This housing holds the motor, gear and electronics of a robot joint and carries the next link on a side port. Datum: where the joint's axis (z, toward the cap) crosses the port's axis (x).

- Gear unit, 142 mm across, enters from the -z end at z = -80.2 and seats at z = -23. Twelve M5 screws on a 131 mm circle reach 10 mm past that seat.
- Motor stator, 94 mm across, from z = -16 to 11, goes in from the same end.
- Electronics plate at z = 32, at radius 52.5: M3 screws at 55, 180 and 300°, 3 mm pins at 90 and 330°.
- Next link: spigot 136.94 mm across, twenty radial M4 screws at x = 86.4, under a band on a 148 mm seat from x = 81 to 93.8. A 3 mm key pin stands 2.5 mm out of the spigot at x = 90.8, on the cap's side and midway between two screws, and sets the link's angle.
- Cap: removable for service at the +z end. It sits on a gasket 3.2 mm wide on the housing's 151 mm rim, and its lip, 154.2 mm across, goes down over that rim.
- Load: 530 N m. People touch it.
- 8,000 a year.

A tee with bosses, posts and ribs inside, 8,000 times a year, calls for die casting in A380. The hollows lean by 1° or a little less so that the cores draw. Only seats, faces and holes are machined, among them the 142 mm gear bore, the 94.05 mm stator bore with a 1.2 mm ledge behind it, the plate's posts and the port's neck.

The wall is 4.5 mm round the gear. A 4 mm web behind the gear's seat carries the load into the barrel, and bosses on it give the M5 screws 10 mm of thread, two diameters. Inside the port a 3 mm wall goes on round the gear and keeps wires off it. The posts are 7.5 mm across, each with a rib. The ribs at 90 and 180° join the barrel's wall over their whole height and lead heat straight outward. At 55, 300 and 330° the port opens that wall, so these ribs join it over little more than their lowest 8 mm, and their heat goes down to the web first.

The rim slopes by 19°. On the port's side it stands at z = 81.5, clear above the port; opposite, it drops to about 30 and opens the electronics to the hand. A 5 mm radius blends port and barrel.

CAD program (build123d, mm):

```python
"""Shoulder housing."""

import math
from types import SimpleNamespace
from build123d import *

UPPER_OFFSET = 176
EDGE = 0.4  # lead-in on turned edges
BOND = 0.05
DOWEL_PRESS = 0.02  # the seat of a pressed dowel, ISO 2338 m6, is reamed so much under size
DRAFT = 1
DRILL_POINT = 0.3  # in diameters
CLEAR = {3: 3.4, 4: 4.5, 5: 5.5, 6: 6.6, 8: 8.5}
SUNK_HEAD, SUNK_BELOW = 2.24, 0.3  # ISO 10642: head in diameters; its depth under the face
SLIDE_GAP, NOSE_RELIEF = 1.2, 0.8  # a neck ends so far short of the seam, and the next housing begins so far beyond it
KEY_SLOT = 3.2
KEY_SLOT_DEPTH = 5


def seam_size(name, d, band, rubber, bore, wall, screw, length, count, edge):
    """A greased spigot in a neck, held by radial screws under a rubber band; z = 0 at the band's far edge. The screws stand edge from the neck's end."""
    s = SimpleNamespace(**locals())
    s.neck_d, s.neck = d - 2 * rubber, band - SLIDE_GAP
    s.z_screw, s.z_tip = -SLIDE_GAP - edge, -band + 0.5
    s.angles = [(k + 0.5) * 360 / count for k in range(count)]
    return s


SHOULDER_SEAM = seam_size("Shoulder", d=151, band=14, rubber=1.5, bore=137, wall=8, screw=4, length=12, count=20, edge=7.4)
BEARING_WIDTH, TUBE_BEARING_WIDTH = 7, 4  # series 68 and 67
WEB, SLEEVE, POST, POST_THREAD, RIB = 4, 3.5, 7.5, 8, 3  # housing: floor behind the gear, stator sleeve, posts of the heat plate
GEAR_WALL = 3  # round the gear, inside the port
STAR = 2
LINING = 0.5
LINING_FRICTION = 0.4
PRESSURE_RING = 1
WAVE_SWING = 0.6
SHIM, WASHER_WIDTH = 0.5, 5  # of the brake behind the motor
CODE_RING, CODE_GAP = 3.5, 0.4  # encoder rings and their air gap
CODE_HUB = 4.5
CAM_KEY_LENGTH = 10
READER = (6, 8, 2.3)
HEAT_PLATE = 4
BOARD = 1.6
WIRE_PLATE_RISE = 15
DECK_DOWEL = 3
DECK_DOWEL_SUNK = 5.5
BOARD_SHIM = 0.4


def joint_size(**sizes):
    """z runs along the joint from output to cap, x out of the side port, from where their axes cross."""
    j = SimpleNamespace(**sizes)
    j.r, j.port_r, j.flex_r = j.seam.d / 2, (j.seam.d - j.seam.rubber) / 2, j.frame * 1.27
    j.z_nose = -j.nose
    j.z_lip = j.z_nose + NOSE_RELIEF
    j.z_out = j.z_nose + j.flange
    j.z_ring = j.z_out + j.screw + 1
    j.z_hat = j.z_ring + j.ring
    j.z_plate = j.z_hat + j.hat
    j.z_seat = j.z_plate + j.plate
    j.z_front = j.z_out + 3 - BEARING_WIDTH
    j.z_teeth = j.z_out + 5
    j.z_rear = j.z_seat - 2.5 - BEARING_WIDTH
    j.z_rollers = j.z_hat - 3 - j.roller
    j.z_stack = j.z_seat + 1.5 + j.winding
    j.z_stack_end = j.z_stack + j.stack
    j.z_sleeve = j.z_stack_end + 2.5
    j.z_leads = j.z_stack_end + j.winding + 1.5
    j.z_guard = j.z_leads + 1.2
    j.z_star = j.z_leads + 3.5
    j.z_pressure = j.z_star + STAR + LINING
    j.z_clip = j.z_pressure + PRESSURE_RING + j.wave + WAVE_SWING + SHIM
    j.z_post = j.z_star + 10.5
    j.z_deck = j.z_post + HEAT_PLATE
    j.z_board = j.z_deck + BOARD_SHIM
    j.z_parts = j.z_board + BOARD
    j.z_motor_code = j.z_board - READER[2] - CODE_GAP - CODE_RING
    j.z_shaft_end = j.z_motor_code + CODE_RING
    j.z_steady = j.z_shaft_end - TUBE_BEARING_WIDTH
    j.z_output_code = j.z_parts + READER[2] + CODE_GAP
    j.z_hub = j.z_output_code + CODE_RING + CODE_HUB
    j.z_wire = j.z_deck + WIRE_PLATE_RISE
    j.z_axle_tie, j.z_port_tie = j.crown - 12, j.z_parts + 11
    j.z_key = j.z_teeth + 1 + CAM_KEY_LENGTH / 2
    j.z_mouth = j.z_front - 8
    j.x_face = j.port + j.seam.neck
    j.room_r, j.deck_r, j.post_r = j.gear_d / 2 - 1, j.gear_d / 2 - 2, j.motor_d / 2 + 5.5
    j.collar_r, j.hat_pilot_r, j.lead_r = j.gear_d / 2 - 0.4, j.race_r + 2, j.gap_d / 2 + 2
    j.guard_r = j.motor_d / 2 + 1
    j.washer_d = j.star_bore + 2 * WASHER_WIDTH
    j.wave_newtons = round(2000 * j.brake_nm / LINING_FRICTION / (j.star_bore + j.washer_d), -1)
    j.sockets = {**j.sockets, "brake": "PH 2"}
    j.gear_angles = [(k + 0.5) * 360 / j.screws for k in range(j.screws)]
    return j


SHOULDER = joint_size(
    name="Shoulder", seam=SHOULDER_SEAM, nose=81, port=UPPER_OFFSET - 81 - SHOULDER_SEAM.band, blend=5,
    rim=55.5, slope=19, crown=93, tilt=7, dome=4.5, round=12, cap_r=63, cap_angles=(30, 90, 150, 210, 270, 330), stays=(150, 210),
    frame=32, gear_d=142, flange=7, ring=33, hat=4, plate=8, teeth=14, race_r=55.5, roller=5,
    screw=5, screws=12, ring_screw_r=65.5, ring_screw=55, out_screw_r=48, out_screw=20,
    front=(6808, 40, 52), rear=(6809, 45, 58), steady=(6705, 25, 32), cam_bore=43, shaft_bore=30, tube_d=26,
    motor_d=94, stack=27, winding=5.5, gap_d=70, rotor_bore=51, motor_nm=3.5, motor_rpm=2020, motor_amps=15,
    star_bore=40, groove=37.5, clip=1.75, wave=0.6, brake_nm=4.2, brake=(39, 242),
    code_bore=36, motor_code_d=55, output_code_d=44, hub_screw=168, posts=(55, 180, 300), dowels=(90, 330), leads=75, tab=0,
    board_screws=[(63, a) for a in (45, 122, 184, 258, 318)], data={"axle": (54, -16), "port": (54, 16)},
    plugs={"axle": (40, -22), "port": (40, 22), "motor": (50, 112), "brake": (50, 272)}, sockets={"axle": "Nano-Fit 2x3", "port": "Nano-Fit 2x3", "motor": "MR30 3"},
    grams=dict(outer=1350, rollers=69, inner=950, seal=12, flex=270, cam=290, stator=630, rotor=325, front=33, rear=40, steady=7),
    lead_size="AWG16", lengths=dict(motor=(43, 65), brake=45, axle=(70, 90), port=(35, 28)), gear_nm=(280, 430, 840), rated=280, peak=330, speed=120)
UP = (Align.CENTER, Align.CENTER, Align.MIN)
DOWN = (Align.CENTER, Align.CENTER, Align.MAX)


def tan(degrees):
    return math.tan(math.radians(degrees))


def polar(r, angle, *z):
    return (r * math.cos(math.radians(angle)), r * math.sin(math.radians(angle)), *z)


def radial(r, angle, z):
    """A place on a round face, with its z pointing outward."""
    return Rot(0, 0, angle) * Pos(r, 0, z) * Rot(0, 90, 0)


def half_section(points, blends=None):
    """blends gives some of the corners a radius."""
    with BuildSketch(Plane.XZ) as sketch:
        with BuildLine():
            Polyline(*points, close=True)
        make_face()
        for corner, radius in (blends or {}).items():
            fillet(sketch.vertices().sort_by_distance(corner)[0], radius)
    return sketch.sketch


def ring_section(bore, outside, z0, z1):
    return [(bore / 2, z0), (outside / 2, z0), (outside / 2, z1), (bore / 2, z1)]


def make_turned(points):
    with BuildPart() as piece:
        revolve(half_section(points), Axis.Z)
    return piece.part


def sunk_d(screw):
    return SUNK_HEAD * screw + 2 * SUNK_BELOW


def drill(places, d, depth):
    """Holes that go down from each place."""
    with Locations(*places):
        Cylinder(d / 2, depth, align=DOWN, mode=Mode.SUBTRACT)


def countersink(places, screw, depth):
    hole, mouth = CLEAR[screw] / 2, sunk_d(screw) / 2
    cutter = make_turned([(0, -depth), (hole, -depth), (hole, hole - mouth), (mouth + 1, 1), (0, 1)])
    with Locations(*places):
        add(cutter, mode=Mode.SUBTRACT)


def cross_drill(places, d, depth):
    """Holes into a round face."""
    drill([at * Pos(0, 0, 0.2) for at in places], d, depth + 0.2)


def blind_drill(places, d, depth):
    """Holes that end in the drill's point."""
    cross_drill(places, d, depth)
    with Locations(*[at * Pos(0, 0, -depth) for at in places]):
        Cone(0, d / 2, DRILL_POINT * d, align=DOWN, mode=Mode.SUBTRACT)


def neck_screw_places(s, at):
    return [at * radial(s.neck_d / 2, a, s.z_screw) for a in s.angles]


def cut_neck(s, at):
    """Countersunk holes and key slot of a seam's outer half."""
    countersink(neck_screw_places(s, at), s.screw, (s.neck_d - s.bore) / 2 + 1)
    with Locations(at * Pos(-(s.bore + s.neck_d) / 4, 0, -SLIDE_GAP)):
        Box((s.neck_d - s.bore) / 2 + 2, KEY_SLOT, 2 * KEY_SLOT_DEPTH, mode=Mode.SUBTRACT)


def turn_neck(s, at):
    """Band seat and spigot bore on a casting."""
    r, b, end = s.neck_d / 2, s.bore / 2, -SLIDE_GAP
    for points in (ring_section(s.neck_d, s.d + 4, -s.band, 0), [(0, -s.band), (b, -s.band), (b, end - EDGE), (b + EDGE, end), (0, end)]):
        revolve(at * half_section(points), at.z_axis, mode=Mode.SUBTRACT)


def port_place(j):
    return Pos(j.port + j.seam.band, 0, 0) * Rot(0, 90, 0)


def sloped(z, angle):
    """A plane through the joint's axis at z that rises toward the port."""
    return Plane(Pos(0, 0, z) * Rot(0, -angle, 0))


def housing_tee(j, stock=0):
    with BuildPart() as tee:
        with Locations((0, 0, j.z_nose - stock)):
            Cylinder(j.r, 4 * j.r, rotation=(0, 0, 180), align=UP)
        with Locations(Rot(0, 90, 0)):
            Cylinder(j.port_r, j.x_face + stock, align=UP)
    return tee.part


def junction(j, part):
    """The edges where the port meets the barrel."""
    return [e for e in part.edges() for p in [e @ 0.3] if abs(math.hypot(p.X, p.Y) - j.r) + abs(math.hypot(p.Y, p.Z) - j.port_r) < 0.01]


def barrel_room(j):
    floor, height = j.z_seat + WEB, 2 * j.r
    return [(0, floor), (j.room_r, floor), (j.room_r + height * tan(DRAFT), floor + height), (0, floor + height)]


def rear_room(j, stock=0):
    """The hollow under the cap, round stator sleeve, screw bosses, posts and ribs."""
    floor, sleeve_r = j.z_seat + WEB, j.motor_d / 2 + SLEEVE
    rise = j.z_post + stock - floor
    with BuildPart() as room:
        with BuildSketch(Plane.XZ) as hollow:
            Polygon((0, j.z_sleeve), (sleeve_r, j.z_sleeve), (sleeve_r + (j.z_sleeve - floor) * tan(DRAFT), floor), *barrel_room(j)[1:], align=None)
            fillet([v for v in hollow.vertices() if 0 < v.X < j.room_r - 1], 1)
        revolve(axis=Axis.Z)
        with BuildSketch(Plane.XY.offset(floor)):
            with PolarLocations(j.ring_screw_r + j.screw, j.screws, j.gear_angles[0]):
                SlotCenterToCenter(2 * j.screw, 2 * j.screw + 0.6)
        extrude(amount=boss_top(j) - floor, taper=3 * DRAFT, mode=Mode.SUBTRACT)
        with BuildSketch(Plane.XY.offset(floor)):
            with Locations(*[Rot(0, 0, a) * Pos(j.post_r, 0) for a in j.posts + j.dowels]):
                Rectangle(j.r - j.post_r, RIB + 2 * rise * tan(DRAFT), align=(Align.MIN, Align.CENTER))
        extrude(amount=j.z_post - 3 - floor, taper=DRAFT, mode=Mode.SUBTRACT)
        with Locations(*[polar(j.post_r, a, floor) for a in j.posts + j.dowels]):
            Cone(POST / 2 + rise * tan(DRAFT), POST / 2, rise, align=UP, mode=Mode.SUBTRACT)
    return room.part


def boss_top(j):
    return j.z_ring + j.ring_screw


def port_room(j):
    """The hollow of the side port, which opens into the barrel behind the gear."""
    mouth_r, length = j.seam.bore / 2 - 0.3, j.x_face + 2
    with BuildPart() as room:
        with Locations(Rot(0, 90, 0)):
            Cone(mouth_r - length * tan(0.7 * DRAFT), mouth_r, length, align=UP)
        with BuildPart(mode=Mode.SUBTRACT):  # the barrel's wall goes on round the gear
            Cylinder(j.gear_d / 2 + GEAR_WALL, 4 * j.r, rotation=(0, 0, 180))
            split(bisect_by=sloped(boss_top(j) + 3, -1.5 * DRAFT), keep=Keep.BOTTOM)
        revolve(Rot(0, 0, 180) * half_section(barrel_room(j)), Axis.Z, mode=Mode.SUBTRACT)
    return room.part


def gear_bores(j):
    """Gear seat, stator seat and the shoulder behind the stator."""
    gear, stator = j.gear_d / 2, (j.motor_d + BOND) / 2
    return [(0, j.z_nose), (gear + EDGE + NOSE_RELIEF, j.z_nose), (gear, j.z_lip + EDGE), (gear, j.z_seat), (stator + EDGE, j.z_seat), (stator, j.z_seat + EDGE),
            (stator, j.z_stack_end), (stator - 1.2, j.z_stack_end), (stator - 1.2, j.z_sleeve + 1), (0, j.z_sleeve + 1)]


j = SHOULDER

with BuildPart() as housing:
    add(housing_tee(j))
    add(rear_room(j), mode=Mode.SUBTRACT)
    add(port_room(j), mode=Mode.SUBTRACT)
    revolve(half_section(gear_bores(j)), Axis.Z, mode=Mode.SUBTRACT)
    drill([polar(j.ring_screw_r, a, boss_top(j)) for a in j.gear_angles], j.screw, boss_top(j) - j.z_seat)
    drill([polar(j.post_r, a, j.z_post) for a in j.posts], 3, POST_THREAD)
    blind_drill([Pos(*polar(j.post_r, a, j.z_post)) for a in j.dowels], DECK_DOWEL - DOWEL_PRESS, DECK_DOWEL_SUNK)
    turn_neck(j.seam, port_place(j))
    cut_neck(j.seam, port_place(j))
    fillet(junction(j, housing.part), j.blend)
    split(bisect_by=sloped(j.rim, j.slope), keep=Keep.BOTTOM)
    split(bisect_by=Plane.XY.offset(j.z_lip))

result = housing.part
```
